- Hangs a robot's shoulder reducer under the base and closes the front of its grease room.
- Datum: the arm's axis; lengths from the reducer's mounting face, positive toward the motor.
- Base: flat face 112 above the axis. M8 screws at ±42 sideways, +10 and +38; two 6 mm dowels at ±20, +24.
- Reducer: 90 pilot, reaching to −8; flange 118 across and 7 thick; eight M5 on a 109 circle, the first 22.5° from level. Its body behind is 88 across.
- Turning output: 63 across. An 81 ring turns in front of −20.
- Seals to house: shaft seal 63 × 80 × 7; O-ring 94 × 1.5.
- Load, reversing: 120 Nm about the axis; about 400 N from the rods, with up to 200 N sideways, at an elbow 260 from the axis and 80 ahead of the face.
- Nothing fitted by hand. 360 a year.

The load twists and bends a plate that hangs from its top edge, so the shape is an L with two gussets. At 360 a year it is sand-cast in A356, then milled: first the foot, and from it the reducer's seat.

The plate is 12 mm thick at the reducer's pad and the foot about 15 mm. The gussets taper from 9 to 7 mm by draft and run down to 32 mm above the axis. There they end beside the reducer's flange, which stiffens the plate at their toes. I still estimate 56 MPa at the toe, close to the casting's limit of about 60, so this needs a test.

Pilot and shaft seal are bored from one side. The O-ring's groove lies between the pilot and the screw holes, so grease can't reach the screws. One dowel has a round hole. The other has a slot, 7 by 6.02 mm, that points at the first, so the bracket fits without adjusting.

The model, in CadQuery:

```python
"""Drive bracket. z runs along the arm's axis toward the motor, with the reducer's mounting face at 80; y is up."""

import math
import cadquery as cq

DRAFT = 1.0
EDGE = 0.5  # lead-in on the bores and the dowel slot
DOWEL_D, DOWEL_DEPTH = 6, 7.5

FLOOR_Z = 112
REDUCER_PILOT = 90
REDUCER_Z = 80
REDUCER_SCREWS = (109 / 2, 22.5, 360, 8)  # radius, first angle, span, count
BRACKET_BOSS_D, BRACKET_BOSS_Z, BRACKET_Z, BRACKET_BACK, BRACKET_R = 98, 62, 68, 78, 63
SEAL_D, SEAL_Z, SEAL_W, SEAL_LIP_D = 80, 64, 7, 72
FOOT, FOOT_END, GUSSET, GUSSET_FOOT = 14, 130, 7, 32  # the gussets run down beside the reducer's flange, which stiffens the plate at their toes
FOOT_SCREWS, FOOT_DOWELS = [(x, z) for x in (-42, 42) for z in (90, 118)], [(-20, 104), (20, 104)]
FOOT_SLOT = (DOWEL_D + 1, DOWEL_D + 0.02)  # the first dowel locates the bracket; the second stands in a slot that points at the first, and only squares it
O_RING_GROOVE_W = 2.5
O_RING_DEPTH = 1.15
REDUCER_O_RING_BORE = 94  # an O-ring in the bracket's pad, between pilot and screws, shuts the grease room behind the output's lip seal


def turned(points):
    """A body of revolution through (radius, z)."""
    return cq.Workplane("XZ").polyline(points).close().revolve(360, (0, 0), (0, 1))


def dowel_hole():
    """Reamed and blind, so that the dowel is shut in."""
    r, drill_r = DOWEL_D / 2, DOWEL_D / 2 - 0.1
    return turned([
        (0, 0),
        (r + EDGE, 0),
        (r, -EDGE),
        (r, -DOWEL_DEPTH),
        (drill_r, -DOWEL_DEPTH),
        (drill_r, -DOWEL_DEPTH - 1),
        (0, -DOWEL_DEPTH - 1 - drill_r * math.tan(math.radians(20))),
    ])


def bracket_body():
    """Plate, foot and gussets, with the seal's boss in front and the reducer's pad behind."""
    plate = (
        cq.Workplane("XY", origin=(0, 0, BRACKET_Z))
        .moveTo(-BRACKET_R, 0)
        .threePointArc((0, -BRACKET_R), (BRACKET_R, 0))
        .lineTo(BRACKET_R, FLOOR_Z + 3)
        .lineTo(-BRACKET_R, FLOOR_Z + 3)
        .close()
        .extrude(FOOT_END - BRACKET_Z, taper=DRAFT)
    )

    # the room between the gussets, drawn at its wide end
    inside = FLOOR_Z - FOOT - 1
    half = BRACKET_R - GUSSET - 2
    height = FOOT_END + 5 - BRACKET_BACK
    spread = height * math.tan(math.radians(DRAFT))
    between = (
        cq.Workplane("YX", origin=(0, inside / 2, BRACKET_BACK + height))
        .rect(inside + 2 * spread, 2 * (half + spread))
        .extrude(height, taper=DRAFT)
        .edges("not >Z")
        .fillet(4)
    )

    boss_root = BRACKET_BOSS_D / 2 + 0.3
    boss = turned([(0, BRACKET_BOSS_Z), (BRACKET_BOSS_D / 2, BRACKET_BOSS_Z), (boss_root, BRACKET_Z), (0, BRACKET_Z)])
    rise = REDUCER_Z - BRACKET_BACK
    pad = turned([(0, BRACKET_BACK), (BRACKET_R - 1, BRACKET_BACK), (BRACKET_R - 1 - rise, REDUCER_Z), (0, REDUCER_Z)])

    return (
        cq.Workplane("YZ")
        .polyline([
            (-FLOOR_Z, BRACKET_Z),
            (FLOOR_Z, BRACKET_Z),
            (FLOOR_Z, FOOT_END),
            (inside, FOOT_END),
            (GUSSET_FOOT, BRACKET_BACK),
            (-FLOOR_Z, BRACKET_BACK),
        ])
        .close()
        .extrude(BRACKET_R + 1, both=True)
        .intersect(plate)
        .cut(between)
        .union(boss)
        .edges()
        .filter(lambda e: e.geomType() == "CIRCLE" and abs(e.radius() - boss_root) < 0.01)
        .fillet(2)
        .union(pad)
    )


# pilot, seal seat and lip clearance
seal_top = SEAL_Z + SEAL_W
reducer_bore = turned([
    (0, BRACKET_BOSS_Z),
    (SEAL_LIP_D / 2, BRACKET_BOSS_Z),
    (SEAL_LIP_D / 2, SEAL_Z),
    (SEAL_D / 2, SEAL_Z),
    (SEAL_D / 2, seal_top - EDGE),
    (SEAL_D / 2 + EDGE, seal_top),
    (REDUCER_PILOT / 2, seal_top),
    (REDUCER_PILOT / 2, REDUCER_Z - EDGE),
    (REDUCER_PILOT / 2 + EDGE, REDUCER_Z),
    (0, REDUCER_Z),
])

reducer_face = cq.Workplane("XY", origin=(0, 0, REDUCER_Z))
bracket = (
    bracket_body()
    .cut(reducer_bore)
    .copyWorkplane(reducer_face)
    .circle(REDUCER_O_RING_BORE / 2 + O_RING_GROOVE_W)
    .circle(REDUCER_O_RING_BORE / 2)
    .cutBlind(-O_RING_DEPTH)
    .copyWorkplane(reducer_face)
    .polarArray(*REDUCER_SCREWS)
    .circle(5 / 2)
    .cutBlind(BRACKET_Z - REDUCER_Z)
)

# the foot's face looks up y; its local axes are (z, x)
foot_face = cq.Workplane("ZX", origin=(0, FLOOR_Z, 0))
(dowel_x, dowel_z), (slot_x, slot_z) = FOOT_DOWELS
bracket = (
    bracket
    .copyWorkplane(foot_face)
    .pushPoints([(z, x) for x, z in FOOT_SCREWS])
    .cskHole(8, 8 + 2 * EDGE, 90, depth=FOOT + 2)
    .cut(dowel_hole().rotate((0, 0, 0), (1, 0, 0), -90).translate((dowel_x, FLOOR_Z, dowel_z)))
    .copyWorkplane(foot_face)
    .pushPoints([(slot_z, slot_x)])
    .slot2D(*FOOT_SLOT, 90)
    .cutBlind(-DOWEL_DEPTH)
    .edges(cq.selectors.BoxSelector(
        (slot_x - DOWEL_D, FLOOR_Z - 0.1, slot_z - DOWEL_D),
        (slot_x + DOWEL_D, FLOOR_Z + 0.1, slot_z + DOWEL_D),
    ))
    .chamfer(EDGE)
)

result = bracket
```
